Chips and coolant drip from a band saw's leaning frame onto the front of its hinge. A small fixed roof is to shed them, and to hold a rubber splash flap.

- Support: an upright flat bar on the hinge's front face, 8 mm thick and 40 mm wide. The face leans back by 1°, and the bar with it. The roof is joined to its upper end. Depths count from the hinge's face, widths from the bar's outer edge.
- Cover: at least 30 mm forward, and from 5 mm outside the bar's edge to 70 mm inside it.
- Flap: 2 mm rubber, 24 mm wide, lying flat on the roof. An M6 bolt comes up from below and a nut on top holds the flap. The bolt stands 20 mm forward and 7 mm in from the bar's edge.
- Drips must fall clear of the hinge and not creep back along the underside.
- Someone may lean on the front edge with 200 N.
- Needed: 1,500 a year.

A flat plate would shed chips, but coolant would cling to its underside and run back to the hinge. So the front edge is bent down to a lip, 19 mm high overall, from which the coolant drips 35 mm in front of the hinge's face.

Coolant also lands on top. Square to the leaning bar, the roof would rise by 0.5 mm from its rear edge to the bend, and the coolant would run back over the rear edge onto the hinge. So the bar's designer is asked to cut its upper end 3° out of square, which is 0.4 mm lower in front. The roof is drawn lying on that end, and falls forward by 2°.

The part is cut by laser from 4 mm S235, bent once and welded to the bar. It is 78 mm long and starts 6 mm outside the bar's edge, so the 24 mm flap lies on it with its full width.

The 4 mm thickness takes an M6 thread. The bolt is screwed up through it and stays put while the nut clamps the flap. At 20 mm it stands midway between the bar and the lip.

A hand on the front edge has a lever of 28 mm to the bar. Counting only the 40 mm that rest on the bar, this gives 200 × 28 / (40 × 4² / 6) = 52 MPa.

CAD program (FreeCAD, mm):

```python
"""Flap angle. Roofs the hinge shaft against the chips that fall from the bow.

x runs forward from the hinge's face, y inward and z up along the bar. The bar's outer edge lies at y = -194, its upper end at z = 670 on the hinge's face, from where it falls forward.
"""

import math

import FreeCAD as App
import Part
from FreeCAD import Vector

FLAP_BRACKET_Z = (562, 670)
FLAP_ANGLE_T, FLAP_ANGLE_X, FLAP_ANGLE_Y, FLAP_ANGLE_H = 4, (0, 36), (-200, -122), 19
FLAP_SEAT = FLAP_BRACKET_Z[1] + FLAP_ANGLE_T
FLAP_BOLT = (20, -187)
FLAP_ANGLE_FALL = 3  # degrees out of square to the bar, which itself leans back by 1


def bent(thickness, radius):
    """The section of the angle, with that inside radius at the bend."""
    back, front = FLAP_ANGLE_X
    y, top, bottom = FLAP_ANGLE_Y[0], FLAP_SEAT, FLAP_SEAT - FLAP_ANGLE_H
    outer = radius + thickness
    x, z = front - outer, top - outer

    def bend(r):
        middle = r * math.sqrt(0.5)
        return Part.Arc(Vector(x, y, z + r), Vector(x + middle, y, z + middle), Vector(x + r, y, z)).toShape()

    edges = [
        Part.makeLine(Vector(back, y, top), Vector(x, y, top)),
        bend(outer),
        Part.makeLine(Vector(front, y, z), Vector(front, y, bottom)),
        Part.makeLine(Vector(front, y, bottom), Vector(front - thickness, y, bottom)),
        Part.makeLine(Vector(front - thickness, y, bottom), Vector(front - thickness, y, z)),
        bend(radius),
        Part.makeLine(Vector(x, y, top - thickness), Vector(back, y, top - thickness)),
        Part.makeLine(Vector(back, y, top - thickness), Vector(back, y, top)),
    ]
    return Part.Face(Part.Wire(edges))


angle = bent(FLAP_ANGLE_T, FLAP_ANGLE_T).extrude(Vector(0, FLAP_ANGLE_Y[1] - FLAP_ANGLE_Y[0], 0))
angle = angle.cut(Part.makeCylinder(6 / 2, FLAP_ANGLE_T, Vector(*FLAP_BOLT, FLAP_SEAT), Vector(0, 0, -1)))
angle.rotate(Vector(0, 0, FLAP_BRACKET_Z[1]), Vector(0, 1, 0), FLAP_ANGLE_FALL)  # it lies on the bar's slanting end

result = angle
Part.show(result)
```
